This piece is the front 300 mm of a robot's forearm, between the elbow casting and the wrist. A 30 mm drive tube turns inside it.

Datum is the rear joint face, z forward; angles run from the robot's left toward up. Rear neighbour: a 100 mm bore 4 mm deep and twelve M6 threads on a 130 mm circle, the first at 15°. The screws go in from your side. The tube's 30 × 47 × 9 bearing lies at z −1.5 to 7.5, and its outer ring must be free to slide.

At z = 300 the wrist brings a 120 mm spigot 3 mm long and fourteen M5 screws on a 144 mm circle: sixteen places from 11.25°, without those at 168.75° and 191.25°. A 54 mm hub turns inside from z 283.5. Its set screw, at z 288.5 and 67.5°, must be reachable from outside, and the opening must close against splashes.

If the hand is blocked, the rear joint sees 700 Nm. Build rate: 200 a year.

A hollow body with a flange at one end and a wider mouth at the other suits a sand casting round one core. A356 keeps weight off the elbow.

Between the ends it is a tube of 116 mm outside and 102 mm inside. At 700 Nm that gives 700,000 / 61,600 = 11 MPa, so the 7 mm wall is there for stiffness and casting. Four ribs, 12 mm wide, stand 9 mm proud and run forward from the rear flange.

The flange is 14 mm thick. A side cutter faces seats for the screw heads between the ribs, because a drill can't reach them from the front. A 3 mm spigot centres the joint. The bearing's seat is 12 mm deep for a 9 mm ring, so the ring can slide.

The front flares to 158 mm to take the 120 mm bore and the M5 threads. A 9 mm hole at 67.5° reaches the set screw, and its M10 × 1 thread takes a plug.

The part in build123d (millimetres):

```python
"""Arm extension."""

import math
from collections import namedtuple
from build123d import *

Cut = namedtuple("Cut", "kind size depth spots z pitch lead", defaults=([(0, 0)], 0, None, None))
PITCH = {3: 0.5, 4: 0.7, 5: 0.8, 6: 1, 8: 1.25, 10: 1.5, 16: 2, 20: 2.5}  # ISO 261 coarse
CLEAR = {3: 3.4, 4: 4.5, 5: 5.5, 6: 6.6, 8: 9, 10: 11, 20: 22}  # ISO 273 medium
RUN_OUT = 2.5  # pitches of core hole under a thread
LEAD_IN = 0.5
SLIP = 0.04
BOND = 0.05  # play of a bearing's seat; this part's seat stays dry, so that the ring slides
SAW_D, SAW_WIDTH = 40, 6  # the side cutter that faces the back of a flange


def polar(radius, angle):
    return radius * math.cos(math.radians(angle)), radius * math.sin(math.radians(angle))


def ring(circle, count, start=None):
    return [polar(circle / 2, (180 / count if start is None else start) + k * 360 / count) for k in range(count)]


def flipped(plane, z=0):
    return Plane(plane.from_local_coords((0, 0, z)), plane.x_dir, -plane.z_dir)


def radial(plane, radius, angle, z):
    """The plane that touches a cylinder about the given plane's normal."""
    way = plane.x_dir * polar(1, angle)[0] + plane.y_dir * polar(1, angle)[1]
    return Plane(plane.from_local_coords((*polar(radius, angle), z)), plane.z_dir, way)


Hollow = namedtuple("Hollow", "bore shaft end_d end circle count")  # a hollow input shaft and the M3 threads in its end
INPUT_4 = Hollow(29, 35, 47, -33.5, 40, 6)
BEARINGS = {"6906": (30, 47, 9), "6803": (17, 26, 5), "6703": (17, 23, 4), "6800": (10, 19, 5), "6000": (10, 26, 8), "698": (8, 19, 6), "688": (8, 16, 5), "MR128": (8, 12, 3.5)}
SEAT_R = {name: (d + BOND) / 2 for name, (_, d, _) in BEARINGS.items()}  # a locating outer ring is bonded, as warm aluminium lets go of a press fit; the others float
RECESS = 3  # length of the rear spigot; the bearing's seat starts at its end
EXTENSION_LENGTH = 300
NOSE_FLANGE_R = 73
NOSE_SPIGOT = 100
NOSE_BOLTS = ring(130, 12)
TUBE_SEAT = 2 * SEAT_R["6906"]
TUBE_SEAT_DEPTH = 12
EXTENSION_FLANGE, EXTENSION_RIB, WRIST_R, WRIST_SPIGOT = 14, (67, 12), 79, 120
WRIST_BOLTS, WRIST_BOLT_SINKS = ([p for k, p in enumerate(ring(circle, 16)) if k not in (7, 8)] for circle in (144, 149))  # a lug on the wrist takes the place of two
EXTENSION_SEAT_R, EXTENSION_SEATS = 59.5, [(a + 17.5, a + 72.5) for a in (0, 90, 180, 270)]  # for the screw heads between the ribs
EXTENSION_OUTSIDE = [(NOSE_FLANGE_R, EXTENSION_FLANGE + 1.5), (60, EXTENSION_FLANGE + 3.5), (58, EXTENSION_FLANGE + 6), (58, 160), (62, 178), (72, 196), (72, 240), (WRIST_R, 258)]
EXTENSION_INSIDE = [(45, 14), (51, 20), (51, 160), (55, 180), (64, 199), (64, 255), (56, 275)]
SEAT_4_Z = 38
HUB_SCREW = 16
HUB_ACCESS_ANGLE = 67.5
HUB_ACCESS = radial(Plane.XY, WRIST_R, HUB_ACCESS_ANGLE, EXTENSION_LENGTH + SEAT_4_Z + INPUT_4.end - HUB_SCREW)
EXTENSION_CUTS = {
    "access": (HUB_ACCESS, [Cut("tap", 10, 11, pitch=1), Cut("drill", 9, WRIST_R - EXTENSION_INSIDE[-1][0] + 2)]),
    "rear": (flipped(Plane.XY), [Cut("bore", TUBE_SEAT, TUBE_SEAT_DEPTH, z=RECESS), Cut("pocket", 42, 6, z=RECESS - TUBE_SEAT_DEPTH), Cut("drill", CLEAR[6], EXTENSION_FLANGE + 3, NOSE_BOLTS)]),
    "front": (Plane.XY.offset(EXTENSION_LENGTH), [Cut("bore", WRIST_SPIGOT, 4), Cut("tap", 5, 12, WRIST_BOLTS)])}


def spin(profile, plane=Plane.XY, mode=Mode.ADD):
    """Revolves a closed list of (radius, height) about the plane's normal."""
    outline = Wire.make_polygon([plane.from_local_coords((r, 0, z)) for r, z in profile])
    return revolve(Face(outline), Axis(plane.origin, plane.z_dir), mode=mode)


def oblong(width, height, radius):
    with BuildSketch(mode=Mode.PRIVATE) as outline:
        RectangleRounded(width, height, radius)
    return outline.face()


def lead_of(cut):
    """Depth and angle of a cut's lead-in, if it has one."""
    return cut.lead or ((LEAD_IN, 45) if cut.kind == "bore" else None)


def cutter(cut):
    """The room that one cut takes, under z = 0."""
    if isinstance(cut.size, tuple):
        return Solid.extrude(oblong(*cut.size), (0, 0, -cut.depth))
    r, foot = cut.size / 2, -cut.depth
    profile = [(r, 0), (r, foot)]
    if lead_of(cut):
        deep, angle = lead_of(cut)
        profile = [(r + deep * math.tan(math.radians(angle)), 0), (r, -deep), (r, foot)]
    if cut.kind == "tap":
        pitch = cut.pitch or PITCH[cut.size]
        profile += [(r - pitch / 2, foot), (r - pitch / 2, foot - RUN_OUT * pitch)]
    return Solid.revolve(Face(Wire.make_polygon([(x, 0, z) for x, z in [(0, 0), *profile, (0, profile[-1][1])]])), 360, Axis.Z)


def cutters(faces):
    return [plane.location * Pos(x, y, cut.z) * tool for plane, cuts in faces.values() for cut in cuts for tool in [cutter(cut)] for x, y in cut.spots]


def machined(blank, faces):
    """The blank with its listed holes and seats."""
    with BuildPart() as piece:
        add(blank)
        add(cutters(faces), mode=Mode.SUBTRACT)
    return piece.part


def hollowed(skin, *rooms):
    with BuildPart() as casting:
        add(skin)
        for room in rooms:
            add(room, mode=Mode.SUBTRACT)
    return casting.part


def extension_skin(stock=0):
    spigot = (NOSE_SPIGOT - SLIP) / 2 + stock
    with BuildPart() as skin:
        spin([(0, -RECESS - stock), (spigot - LEAD_IN, -RECESS - stock), (spigot, LEAD_IN - RECESS - stock), (spigot, -stock), (NOSE_FLANGE_R, -stock), *EXTENSION_OUTSIDE,
              (WRIST_R, EXTENSION_LENGTH + stock), (0, EXTENSION_LENGTH + stock)])
        with BuildSketch(Plane.XY.offset(EXTENSION_FLANGE)):  # four ribs
            RectangleRounded(2 * EXTENSION_RIB[0], EXTENSION_RIB[1], 4)
            RectangleRounded(EXTENSION_RIB[1], 2 * EXTENSION_RIB[0], 4)
        extrude(amount=190)
    return skin.part


def extension_room():
    with BuildPart() as room:
        spin([(0, -40), (18.5, -40), (18.5, 13), *EXTENSION_INSIDE, (56, EXTENSION_LENGTH + 45), (0, EXTENSION_LENGTH + 45)])
    return room.part


with BuildPart() as seats:
    for start, end in EXTENSION_SEATS:
        with BuildSketch(Plane.XY.offset(EXTENSION_FLANGE)):
            SlotArc(Edge.make_circle(EXTENSION_SEAT_R + SAW_D / 2, start_angle=start, end_angle=end), SAW_D)
        extrude(amount=SAW_WIDTH, dir=(0, 0, 1))

result = machined(hollowed(extension_skin(), extension_room(), seats.part), EXTENSION_CUTS)
```
